In the middle of a motion platform's welded base, six hollow spokes meet under the oil manifold. This part joins them.

Requirements, with angles counted from x about the centre:

- Three spokes, 120 wide and 50 high, run radially at 90, 210 and 330 degrees.
- Two spokes, 150 wide and 50 high, run radially at 30 and 150 degrees.
- A sixth, also 150 x 50, runs at 240 degrees. Its centre line passes 115 mm from the centre, on the side toward 330 degrees.
- Spokes are cut square and welded on all round. Their lengths will suit this part.
- The manifold, about 100 kg and 235 mm across flats, stands on top. Four M10 screws hold it at radius 90, at -10, 80, 170 and 260 degrees, and reach 20 mm below its foot.
- It hangs 15 mm above the floor and must bear road transport.
- One per platform, 20 a year.

Six spoke ends need six square faces, and the manifold needs deep threads. One solid S235 plate gives both, where a welded box would need many small pieces and threaded inserts. At 50 mm it is as thick as the spokes are high, so all faces are flush. That is thick for a laser, so it is flame-cut.

The faces for the two radial wide spokes lie 112.6 mm from the centre. That is as close as a 150 mm spoke can come before its corner meets the side of a 120 mm arm.

The three arms end at radius 190. The sixth spoke lands on a lobe of the 330 degree arm, 106.9 mm from the centre as measured along the spoke. Its outer corner is level with the arm's end, so one straight cut makes both.

The manifold's foot reaches 117.5 mm from the centre or more, over part of the top seams of all three wide spokes. Raised beads there would keep it from sitting flat. So the top edges of these spokes are bevelled at the hub before welding, and the seams are ground flush before the manifold goes on.

The M10 holes are threaded 25 mm deep for 20 mm of screw and stay blind. They are tapped once the base is welded, so distortion doesn't shift them.

CAD program (CadQuery, mm):

```python
"""Base hub."""

import math
import cadquery as cq

SIDES = (-1, 1)
COS30 = math.cos(math.radians(30))
DRILL_ANGLE = 140
PITCH = {3: 0.5, 4: 0.7, 5: 0.8, 6: 1, 10: 1.5, 12: 1.75, 16: 2, 20: 2.5}  # ISO 261 coarse
LOWER_ANGLES, UPPER_ANGLES = (210, 330, 90), (270, 30, 150)
BEAM_W, BEAM_H = 120, 50
SPOKE_W, HUB_R = 150, 190  # width of the three wide spokes; radius at which the hub's arms end, which take the 120 mm spokes
HUB_FACE = (BEAM_W / 2 + SPOKE_W / 4) / COS30  # the hub's faces between its arms
FRONT_SLANT, FRONT_OFFSET = 30, HUB_R - SPOKE_W / 2  # the sixth spoke runs square to the one at 330 degrees, from a lobe on that arm of the hub
FRONT_ROOT = (HUB_FACE - (HUB_R - SPOKE_W) / 2) / COS30
MANIFOLD_TURN = 12.5
STACK_R = 90
FILTER_TURN = -22.5  # together with MANIFOLD_TURN, puts the first screw at -10 degrees


def polar(r, angle, z=0.0, across=0.0):
    a = math.radians(angle)
    return cq.Vector(r * math.cos(a) - across * math.sin(a), r * math.sin(a) + across * math.cos(a), z)


def tapped(thread, depth):
    """A tapped hole, as a tool running down from the origin; it is drilled three pitches deeper than its thread."""
    pitch = PITCH[thread]
    r = round(thread - pitch, 1) / 2
    drilled = depth + 3 * pitch
    tip = r / math.tan(math.radians(DRILL_ANGLE / 2))
    return (
        cq.Workplane("XZ")
        .polyline([(0, 0), (thread / 2, 0), (thread / 2, -depth), (r, -depth), (r, -drilled), (0, -drilled - tip)])
        .close()
        .revolve(360, (0, 0, 0), (0, 1, 0))
    )


HUB_HOLES = [polar(STACK_R, FILTER_TURN + MANIFOLD_TURN + 90 * k, BEAM_H) for k in range(4)]
FRONT_ANGLE = UPPER_ANGLES[0] - FRONT_SLANT
HUB_OUTLINE = [p for angle in LOWER_ANGLES for p in (polar(HUB_R, angle, 0, -BEAM_W / 2), polar(HUB_R, angle, 0, BEAM_W / 2), *[polar(HUB_FACE, angle + 60, 0, s * SPOKE_W / 2) for s in SIDES])]
HUB_OUTLINE[3:5] = [polar(FRONT_ROOT, FRONT_ANGLE, 0, FRONT_OFFSET + s * SPOKE_W / 2) for s in SIDES]  # the lobe

hub = cq.Workplane("XY").polyline([(p.x, p.y) for p in HUB_OUTLINE]).close().extrude(BEAM_H)
screw_hole = tapped(10, 25)
for spot in HUB_HOLES:
    hub = hub.cut(screw_hole.translate(spot))

result = hub
```
